- Closes the back of a blower casing, holds its inlet ring, and ties the casing to the air box beside it and the beam below.
- Datum: the wheel's axis and this plate's inner face, seen from the front.
- A 1.5 mm thick casing strip stands on that face. Its inside runs 132 mm left, 150 above, 170 right and 190 below the axis. Its upper corners have inside radii of 130 mm (left) and 150 mm (right). The mouth opens left, from 20 to 190 mm below the axis.
- Inlet ring: 196 mm bore, 244 mm flange on the plate's back. Its curved throat is 216 mm across where it meets the flange.
- Air box: vertical face 220 mm left, M5 nuts 40 and 170 mm below the axis. Beam: top 200 mm below, M5 nuts 115 and 145 mm right. All four are 16 mm behind the datum face.
- Shares a 13 kg blower with the front plate; up to 28 Hz.
- Contaminated air. 2,000 a year.

This plate meets the casing, the air box and the beam at right angles to one another, so I make it one folded piece of 1.5 mm 304 instead of a flat plate with loose brackets.

Except at the mouth, its edge stands about 8.5 mm or more outside the casing strip, which gives the weld a ledge to run along. The two upper corners are rounded to 135 mm and follow the strip roughly, which is all that a weld ledge needs.

The intake hole is 216 mm across. It just clears the inlet ring's curve and leaves 14 mm of plate under the ring's flange for welding.

Two edges are folded backward, away from the casing, to 26 mm from the inner face. One lies against the air box and the other on the beam. Folded this way, their screws are reached from outside the casing. The folds stop 4 mm short of the corner they share, so they do not collide.

The screw holes are 6.5 mm for M5. That gives 0.75 mm of adjustment each way, which a welded casing needs to sit on two faces at right angles.

The part in CadQuery (millimetres):

```python
"""Scroll rear plate."""

import cadquery as cq

T = 1.5
TOWER_Y = (-130, 490)
BLOWER_AT = (-150, -350, 1225)
THROAT = (-190, -20)
SCROLL_LOW = -200
BLOWER_BEAM_Y = -480
INTAKE_R = 98

MOUTH = BLOWER_AT[1] - TOWER_Y[0]
SCREW_Z = -16


def flange(plane, edge, length):
    """Sheet folded down at the edge, with an inside radius of T."""
    return (
        plane.moveTo(edge + 3 * T, 0)
        .lineTo(edge + 2 * T, 0)
        .tangentArcPoint((edge, -2 * T), relative=False)
        .lineTo(edge, outward - T)
        .lineTo(edge + T, outward - T)
        .lineTo(edge + T, -2 * T)
        .tangentArcPoint((edge + 2 * T, -T), relative=False)
        .lineTo(edge + 3 * T, -T)
        .close()
        .extrude(length)
    )


low, high, outward = SCROLL_LOW, THROAT[1] + 10, T - 26

# The plate stops where the bends begin
side = (
    cq.Workplane("XY")
    .polyline([
        (MOUTH + 2 * T, low + 2 * T),
        (180, low + 2 * T),
        (180, 160),
        (-145, 160),
        (-145, high),
        (MOUTH + 2 * T, high),
    ])
    .close()
    .extrude(-T)
    .edges("|Z and >Y")
    .fillet(135)
    .cut(cq.Workplane("XY").circle(INTAKE_R + 10).extrude(-T))
)

# Flanges at the mouth and the foot, each 4 short of their shared corner
side = side.union(flange(cq.Workplane("XZ", origin=(0, high, 0)), MOUTH, high - low - 4))
side = side.union(flange(cq.Workplane("YZ", origin=(MOUTH + 4, 0, 0)), low, 180 - MOUTH - 4))

# Screw holes
mouth_holes = (
    cq.Workplane("YZ", origin=(MOUTH, 0, 0))
    .pushPoints([(y, SCREW_Z) for y in (THROAT[0] + 20, THROAT[1] - 20)])
    .circle(6.5 / 2)
    .extrude(2 * T)
)
foot_holes = (
    cq.Workplane("XZ", origin=(0, low, 0))
    .pushPoints([(BLOWER_AT[1] - BLOWER_BEAM_Y + k * 15, SCREW_Z) for k in (1, -1)])
    .circle(6.5 / 2)
    .extrude(-2 * T)
)

result = side.cut(mouth_holes).cut(foot_holes)
```
